Please design the finger of a small robot gripper. Two of them face each other as mirror images, and swing on parallel upright axles 16 mm apart.

Take the axle as origin, x along the finger and y toward the other finger. The axle is cross-shaped, 4.7 mm across with ribs of 1.83 mm, and turns the finger. A soft pad hangs below the tip. A cross axle of the same section holds it at (64, 32), and a snap pin of 4.8 mm at (64, 24). That pin has a 5.9 x 0.8 mm collar, and its lip catches 7.0 mm above the finger's lower face. The level for the finger is 8 mm high.

Blocks up to 60 mm wide must fit between the fingers behind the pads. A stalled servo puts 0.088 N m on each finger. Pupils also pin their own pieces on, at an 8 mm pitch. 10,000 a year, half of them left and half right.

A straight finger would reach the pad but leave no room behind it. I run it straight for 48 mm, turn 45 degrees to (64, 16), then go square inward to (64, 32). The hook reaches round the block.

Left and right differ only by being turned over, if both faces are alike. So the section is symmetric about its mid-plane, and one two-plate mould makes both in ABS. It is 7.8 mm thick and 7.4 mm wide, and cored to a 2 mm web between the pin holes. The diagonal has a slotted hole.

The cross holes at the two ends must grip their axles without splitting. A 0.8 mm slit joins each to the next pocket, which goes right through, so the hole can open a little.

Stalled, the tip presses with about 88 / 72 = 1.2 N. At the first pin hole that bends the finger with under 80 N mm on about 45 mm3, less than 2 MPa.

The model, in CadQuery:

```python
"""Finger."""

import math
import cadquery as cq

P = 8
GAP = 0.1  # the upper and lower faces each stand back so far from the 8 mm level
THICK = P - 2 * GAP
HALF = THICK / 2
WIDE, BORE, CBORE, CBORE_DEPTH = 7.4, 4.9, 6.2, 0.8
RING_R = 3.66
WEB = 2.0
POCKET_W = 5.2
AXLE_D, AXLE_RIB, CROSS_D, LEAD_IN = 4.7, 1.83, 4.85, 0.3
AXLE_GRIP = 0.02  # on the ribs' flanks, at the middle of a cross hole only
CROSS_SLIT = 0.8
DRAFT = 0.55
SLOPE = math.tan(math.radians(DRAFT))
FINGER_KNEE, FINGER_WRIST, FINGER_PIN, FINGER_TIP = (6 * P, 0), (8 * P, 2 * P), (8 * P, 3 * P), (8 * P, 4 * P)
FINGER_SLOT = 6.4


def turned(*profile, angle=360):
    """A solid of revolution about z from (radius, z) corners."""
    return cq.Workplane("XZ").polyline(profile).close().revolve(angle, (0, 0), (0, 1))


def placed(solid, place, angle=0):
    """The solid turned about z, then moved to an (x, y) place."""
    return solid.rotate((0, 0, 0), (0, 0, 1), angle).translate((place[0], place[1], 0))


def span(half, middle=0):
    return middle - half, middle + half


def drafted(x, y, root, tip):
    """A block between two x and two y at root, that narrows down toward tip."""
    return (
        cq.Workplane("XY")
        .moveTo(sum(x) / 2, sum(y) / 2)
        .rect(x[1] - x[0], y[1] - y[0])
        .extrude(root - tip, taper=DRAFT)
        .mirror("XY")
        .translate((0, 0, root))
    )


def bar(path, lower, upper):
    """A round-ended bar along a path that turns left, from its (half width, z) below and above."""
    (r0, z0), (r1, z1) = lower, upper
    half = [(0, z0), (r0, z0), (r1, z1), (0, z1)]
    section = [(-r0, z0), (r0, z0), (r1, z1), (-r1, z1)]
    headings = [math.degrees(math.atan2(b[1] - a[1], b[0] - a[0])) for a, b in zip(path, path[1:])]
    solid = placed(turned(*half, angle=180), path[0], headings[0] + 90)
    for a, b, heading, after in zip(path, path[1:], headings, headings[1:] + [headings[-1] + 180]):
        leg = cq.Workplane("YZ").polyline(section).close().extrude(math.dist(a, b))
        bend = turned(*half, angle=after - heading)
        solid = solid.union(placed(leg, a, heading)).union(placed(bend, b, heading - 90))
    return solid


def ring(root, tip):
    """The wall around a hole, which widens from root down to tip."""
    return turned((0, tip), (RING_R + (root - tip) * SLOPE, tip), (RING_R, root), (0, root))


def pin_hole():
    """The upper half of a hole through a beam, counterbored at its end."""
    step = HALF - CBORE_DEPTH
    return turned(
        (0, 0),
        (BORE / 2, 0),
        (BORE / 2 + step * SLOPE, step),
        (CBORE / 2, step),
        (CBORE / 2 + SLOPE, step + 1),
        (0, step + 1),
    )


def axle_hole():
    """The upper half of a cross hole that is narrowest at its middle, with a lead-in at its end."""
    rib = AXLE_RIB - AXLE_GRIP + 2 * HALF * SLOPE
    ribs = drafted(span(CROSS_D), span(rib / 2), HALF, 0).union(drafted(span(rib / 2), span(CROSS_D), HALF, 0))
    cross = ribs.intersect(turned((0, 0), (CROSS_D / 2, 0), (CROSS_D / 2 + HALF * SLOPE, HALF), (0, HALF)))
    lead_in = turned(
        (0, HALF - AXLE_D / 4),
        (AXLE_RIB / 2 + 0.1, HALF - 2 * LEAD_IN),
        (AXLE_RIB / 2 + 0.1 + 2 * LEAD_IN, HALF),
        (0, HALF),
    )
    return cross.union(lead_in)


def waist_pocket():
    """The coring between two holes that lie along x, sunk from the upper face to the web."""
    root, tip = HALF + 0.1, WEB / 2
    wall = ring(root, tip).translate((P / 2, 0, 0))
    return drafted(span(P / 2 - 1), span(POCKET_W / 2), root, tip).cut(wall).cut(placed(wall, (0, 0), 180))


def sprung_cross(body, place, angle=0):
    """A cross hole at a beam's end. A slit joins it to the next pocket along x, which goes right through."""
    pocket = drafted((AXLE_D / 2 + 1, P - 1), span(POCKET_W / 2), HALF, 0).cut(ring(HALF, 0).translate((P, 0, 0)))
    slit = drafted((AXLE_RIB, P / 2), span(CROSS_SLIT / 2), HALF, 0)
    for tool in (axle_hole(), pocket, slit):
        body = body.cut(placed(tool, place, angle))
    return body


# The upper half of the finger
finger = bar([(0, 0), FINGER_KNEE, FINGER_WRIST, FINGER_TIP], (WIDE / 2, 0), (WIDE / 2 - HALF * SLOPE, HALF))

for place in [(n * P, 0) for n in range(1, 7)] + [FINGER_WRIST, FINGER_PIN]:
    finger = finger.cut(placed(pin_hole(), place))

finger = sprung_cross(finger, (0, 0))
finger = sprung_cross(finger, FINGER_TIP, -90)

middle = ((FINGER_KNEE[0] + FINGER_WRIST[0]) / 2, (FINGER_KNEE[1] + FINGER_WRIST[1]) / 2)
reach = FINGER_SLOT / 2 / math.sqrt(2)
slot_ends = [(middle[0] - reach, middle[1] - reach), (middle[0] + reach, middle[1] + reach)]
for width, floor in ((BORE + 0.1, 0), (CBORE, HALF - CBORE_DEPTH)):
    finger = finger.cut(bar(slot_ends, (width / 2 - (HALF - floor) * SLOPE, floor), (width / 2, HALF)))

lead = P / 2 / math.sqrt(2)
pockets = [((n + 0.5) * P, 0, 0) for n in range(1, 6)] + [(FINGER_TIP[0], 2.5 * P, 90)]
pockets += [(FINGER_KNEE[0] + lead, lead, 45), (FINGER_WRIST[0] - lead, FINGER_WRIST[1] - lead, 45)]
for x, y, angle in pockets:
    finger = finger.cut(placed(waist_pocket(), (x, y), angle))

result = finger.union(finger.mirror("XY"))
```
